- An M10 eye bolt passes upright through the end of a carriage's cross tube. Its eye, below the tube, carries a pin that keeps the wheel on its rope. This part holds the eye at its height.
- Datum: the tube's axis, measuring downward.
- The tube's outside is at 40 mm. A 16 mm hole goes in from there to a flat seat at 34 mm, where only a 10.5 mm hole continues.
- The eye's centre must be at 97 mm. The bolt's thread ends at 85 mm.
- An M10 nut, 8.4 mm high and 16 mm across flats, sits on the thread between this part and the eye, and adjusts the eye's height.
- The bolt is pulled up lightly, to about 2 kN.
- Rain and road dirt. Sixteen a year.

The load is pure compression, so a plain turned tube does the job. 6061 matches the aluminium round it and saves weight on a moving carriage.

Length is the one real choice. Seat to thread end is 51 mm, and the nut takes 8.4 mm of it. A sleeve of 40 mm ends at 74 mm and leaves 2.6 mm to adjust the eye upward.

The outside is 15.9 mm, which slides into the 16 mm hole and steadies the bolt where it leaves the tube. The 10.5 mm bore clears the thread. Inside its chamfers each end face has about 78 mm², so 2 kN gives 26 MPa. The chamfers, 0.5 mm outside and 0.3 mm inside, let it enter the hole and pass over the thread without catching.

The part in FreeCAD (millimetres):

```python
"""Lower sleeve. z = 0 is its end on the seat, 34 below the tube's axis, and z runs down toward the eye."""

import FreeCAD as App
import Part
from FreeCAD import Vector

SLEEVE_D = 16
SLEEVE_BORE = 10.5
LOWER_SLEEVE_L = 40  # the upper one is a separate part, on the same bolt above the tube; the nut under the lower one sets the eye's height


def end_edges(shape, radius):
    """The circles of one radius at the sleeve's two ends."""
    return [e for e in shape.Edges if isinstance(e.Curve, Part.Circle) and abs(e.Curve.Radius - radius) < 1e-4]


outer_r = SLEEVE_D / 2 - 0.05
bore_r = SLEEVE_BORE / 2

part = Part.makeCylinder(outer_r, LOWER_SLEEVE_L)
part = part.cut(Part.makeCylinder(bore_r, LOWER_SLEEVE_L + 2, Vector(0, 0, -1)))
part = part.makeChamfer(0.3, end_edges(part, bore_r))
part = part.makeChamfer(0.5, end_edges(part, outer_r))

result = part
Part.show(result)
```
